A battery pack of 0.31 kg must stay put in a sealed housing, through parcel drops of 30 g as well as in use. Measured from the housing's inner floor and the pack's centre, the pack is 68 mm long (x), 56 mm wide (y) and 37 mm high, with a soft pad on top, 60 mm long and 6 mm thick when free. Two bosses for 2.9 mm screws stand at x = ±41.3, y = 0, with their tops 11 mm up; the housing's walls are at x = ±45.5. Ribs on the floor, 18 mm high and about 0.5 mm from the pack on all four sides, hold it sideways, so the strap only has to hold it down.

The cans of two motors hang above the pack from 44.5 mm up, leaving a gap 24 mm wide along x at y = 0. It is dry inside, at up to about 40 °C. 50,000 a year.

At 30 g the pack pushes up with 0.31 x 9.81 x 30 = 91 N. I take 100 N, spread over the pad's 60 mm. If the screws hold the feet down but not level, the middle sees 50 x (41.3 - 15) = 1,315 N mm.

A plain ABS strip 17 x 2 mm has a section modulus of 11.3 mm³ and would see 116 MPa, so it breaks. Two ribs on top, 5 mm high and about 1.5 mm wide, raise the modulus to about 35 mm³ and bring the stress to 38 MPa. That is close to what ABS holds, so the drop is to be tested. They fit between the motors, as the strap is at most 18 mm wide.

The strap is a hat that steps over the pack with 0.6 mm beside it at the top. Its underside is 40.8 mm up, which squeezes the pad from 6 to 3.8 mm and takes up the pack's tolerance. The legs lean outward a little and end in feet with 3.4 mm holes. It moulds without side cores.

CAD program (CadQuery, mm):

```python
"""Battery strap. The housing's inner floor lies at z = 13, and the pack's centre at x = y = 0."""

import math
import cadquery as cq

DRAFT = 1.0
RIB_DRAFT = 0.6
SMALL_HOLE = 3.4
POD_WALL = 3
POD_Z = 10
PACK_X = 34
PACK_H = 37
STRAP_W, STRAP_T, STRAP_RIB, STRAP_SCREW_X, STRAP_Z, PAD_T, PAD_SQUEEZE = 18, 2, 5, 41.3, 24, 6, 2.2


def lean(height, angle=DRAFT):
    """How far a drafted face moves sideways over that height."""
    return height * math.tan(math.radians(angle))


def block(x0, x1, y0, y1, root, tip, angle=RIB_DRAFT):
    """A rib or pad from z = root to z = tip, where it has the sizes given."""
    g = lean(abs(tip - root), angle)
    return (
        cq.Workplane("XY", origin=((x0 + x1) / 2, (y0 + y1) / 2, root))
        .rect(x1 - x0 + 2 * g, y1 - y0 + 2 * g)
        .workplane(offset=tip - root)
        .rect(x1 - x0, y1 - y0)
        .loft(ruled=True)
    )


PACK_Z = POD_Z + POD_WALL
STRAP_UNDER = PACK_Z + PACK_H + PAD_T - PAD_SQUEEZE


def strap_profile(t):
    """Half the hat of the battery strap, t out from its underside."""
    return [(PACK_X + 0.4 + t, STRAP_UNDER + t), (PACK_X + 2.1 + t, STRAP_Z + t), (STRAP_SCREW_X + 3.4, STRAP_Z + t)]


half = strap_profile(STRAP_T) + strap_profile(0)[::-1]
strap = (
    cq.Workplane("XZ")
    .polyline(half[::-1] + [(-x, z) for x, z in half])
    .close()
    .extrude(STRAP_W / 2, both=True)
    .intersect(block(-50, 50, -STRAP_W / 2 + 0.6, STRAP_W / 2 - 0.6, STRAP_Z, STRAP_UNDER + STRAP_T, 1))
)

rib = block(-PACK_X - 2, PACK_X + 2, -0.7, 0.7, STRAP_UNDER + 1, STRAP_UNDER + STRAP_T + STRAP_RIB, 1)
for y in (STRAP_W / 2 - 2.5, 2.5 - STRAP_W / 2):
    strap = strap.union(rib.translate((0, y, 0)))

screw_holes = (
    cq.Workplane("XY", origin=(0, 0, STRAP_Z))
    .pushPoints([(STRAP_SCREW_X, 0), (-STRAP_SCREW_X, 0)])
    .circle(SMALL_HOLE / 2)
    .extrude(STRAP_T)
)

result = strap.cut(screw_holes)
```
